A cylindrical battery, 110 mm across and about 5.6 kg, is pushed by hand into the bow of an underwater vehicle, and this guide receives it and bears its 55 N until the rods behind take over. Measured from the battery's axis and the front of the frame plate behind, which has a 111 mm bore, four M4 screws arrive from the rear at 62 mm radius on the diagonals; the docked battery's front plate ends 25.5 mm ahead, and its two lugs stand 61 mm to either side, 42 mm high. A housing flange lies 72 mm above the axis, and 40 guides a year must last in sea water.

The guide should be kind to an anodised tube, so it is HDPE, routed from 25 mm sheet. That thickness fills the space up to the battery's front plate, less 0.5 mm. Sheet as bought can be some 0.8 mm too thick, which would use up that gap and hold the battery off its seat, so any blank over 25 mm is faced down to 25 mm first.

The bore is 111 mm, so the tube has 0.5 mm all round. The front edges are rounded to 1.5 mm to lead it in. Spread over the bore, 55 N is only 55 / (110 x 25) = 0.02 MPa.

Outside, a radius of 68 mm stays 4 mm below the flange. Two flats at 60.5 mm let the lugs pass, and leave 5 mm of wall at the thinnest place.

The M4 threads are tapped 12 mm deep from behind, so no screw shows or catches at the mouth. Two small blind holes mark the front face.

The model, in build123d:

```python
"""Battery collar."""

import math
from build123d import *

SIDES = (-1, 1)  # starboard, port
LOCK_ANGLES = (45, 135, 225, 315)
COLLAR_R, COLLAR_T, COLLAR_FLAT, COLLAR_BOLT_R, BATTERY_BORE = 68, 25, 60.5, 62, 111
COLLAR_MARKS, COLLAR_MARK = [(s * 4, 63) for s in SIDES], (2.5, 6)  # two small holes in the front face, above the bore
PITCH = {2: 0.4, 2.5: 0.45, 3: 0.5, 4: 0.7, 5: 0.8, 8: 1.25, 10: 1.5}
CUT = Mode.SUBTRACT


def polar(radius, angles):
    return [(radius * math.cos(math.radians(a)), radius * math.sin(math.radians(a))) for a in angles]


def at(origin, way, across=None):
    """A place whose z points that way."""
    return Plane(origin, x_dir=across, z_dir=way).location


def bore(d, depth):
    """A flat-bottomed hole below its place."""
    return Solid.make_cylinder(d / 2, depth, Plane((0, 0, -depth)))


def tapped(d, depth):
    """A blind tapped hole below its place, with the tap drill's run-out."""
    return bore(d, depth).fuse(bore(d - PITCH[d], depth + 2 * PITCH[d]))


def collar_profile():
    with BuildSketch() as sketch:
        Circle(COLLAR_R)
        Rectangle(2 * COLLAR_FLAT, 2 * COLLAR_R + 2, mode=Mode.INTERSECT)
        fillet(sketch.vertices().filter_by(lambda v: abs(abs(v.X) - COLLAR_FLAT) < 0.01), 10)
        Circle(BATTERY_BORE / 2, mode=CUT)
    return sketch.sketch


COLLAR_TAP, COLLAR_EDGE_R = 12, 1.5

with BuildPart() as collar:
    extrude(collar_profile(), COLLAR_T)
    fillet(collar.faces().sort_by(Axis.Z)[-1].edges(), COLLAR_EDGE_R)
    with Locations(*[at((*p, 0), (0, 0, -1)) for p in polar(COLLAR_BOLT_R, LOCK_ANGLES)]):
        add(tapped(4, COLLAR_TAP), mode=CUT)
    with Locations(*[(*p, COLLAR_T) for p in COLLAR_MARKS]):
        add(bore(*COLLAR_MARK), mode=CUT)

result = collar.part
```
